Design the cross member under the rear edge of a forklift's floor hatch. The driver steps on the hatch, so allow 2 kN in the middle of the span.

It stands between two upright walls whose inner faces are 1,000 mm apart. Each wall is 4.8 mm thick and has one 11 mm hole, 44 mm below the hatch's underside and on the member's centre line. The hatch is 3 mm sheet, held here by two M6 screws from above, 460 mm to each side of the middle.

The hydraulic valve block sits below, with its top 76 mm under the hatch. It must be possible to lift it out upward, so the member can't be permanent. Expect some oil and dirt. We build 120 trucks a year.

A removable beam with threads in its top and ends suggests solid bar: a tube would need inserts. I saw it from 25.4 x 63.5 mm flat bar in S235, 997 mm long, and stand it on edge. At 1,000 mm it would be exactly as long as the gap, with no play to go in or lift out between welded walls. At 997 mm it passes even when one end is lifted first, as its diagonal is 999 mm. That leaves 1.5 mm at each end. Once the bolts are started, a slotted shim slips down over each from above and fills the gap.

With 2 kN in the middle, the moment is 2,000 x 1,000 / 4 = 500 N m. The section modulus is 17,070 mm³, so the stress is 29 MPa. The beam sags about 0.4 mm, which the driver won't feel.

Each end has one blind M10 thread, 44 mm below the top, for a bolt from outside the wall. Two bolts free the beam when the valves must come out; slacken them and draw out the shims first, so that none drops among the valves. The hole's 1 mm of play lets the fitter bring the top level with the hatch. Two blind M6 threads in the top take the hatch screws. The beam's underside clears the valve block by 12 mm. All holes are drilled in a jig.

The model, in CadQuery:

```python
"""Floor bearer, drawn where it stands in the truck: x forward, y left, z up, from the floor under the drive axle. The hatch's underside is at z = 793.96."""

import cadquery as cq

T3 = 3.04
T5 = 4.76
PITCH = {3: 0.5, 4: 0.7, 5: 0.8, 6: 1, 8: 1.25, 10: 1.5, 12: 1.75, 16: 2, 20: 2.5, 24: 3}
SIDES = (-1, 1)  # right, left


def outward(x, y, z):
    """A place on each side, y from the middle, with its z pointing outward."""
    return [cq.Location((x, s * y, z), (-90 * s, 0, 0)) for s in SIDES]


FRONT_WALL_X = -678
KICK_Y = 500
FLOOR = [(FRONT_WALL_X + 5, 797), (-530, 797, 5), (-168, 868)]
BEARER_X, BEARER_H = -640, 63.5
END_GAP = 1.5  # to each wall, so that the bar goes in and lifts out; slotted shims fill it
HATCH_SCREWS = [cq.Location((BEARER_X, s * 460, FLOOR[0][1])) for s in SIDES]
BEARER_BOLTS = outward(BEARER_X, KICK_Y + T5, 750)


def blind_taps(body, places, d, under, depth):
    """Blind threads that begin under each place: tapped depth deep, drilled three pitches further."""
    core, bottom = (d - PITCH[d]) / 2, depth + 3 * PITCH[d]
    cutter = (
        cq.Workplane("XZ")
        .polyline([(0, 1), (d / 2, 1), (d / 2, -depth), (core, -depth), (core, -bottom), (0, -bottom - 0.6 * core)])
        .close()
        .revolve(360, (0, 0), (0, 1))
        .val()
    )
    for p in places:
        body = body.cut(cq.Workplane(obj=cutter.moved(p * cq.Location((0, 0, -under)))))
    return body


top = FLOOR[0][1] - T3
bearer = cq.Workplane("XY", origin=(BEARER_X, 0, top - BEARER_H)).box(
    2 * 12.7, 2 * (KICK_Y - END_GAP), BEARER_H, centered=(True, True, False)
)
bearer = blind_taps(bearer, BEARER_BOLTS, 10, T5 + END_GAP, 24)
bearer = blind_taps(bearer, HATCH_SCREWS, 6, T3, 16)

result = bearer
```
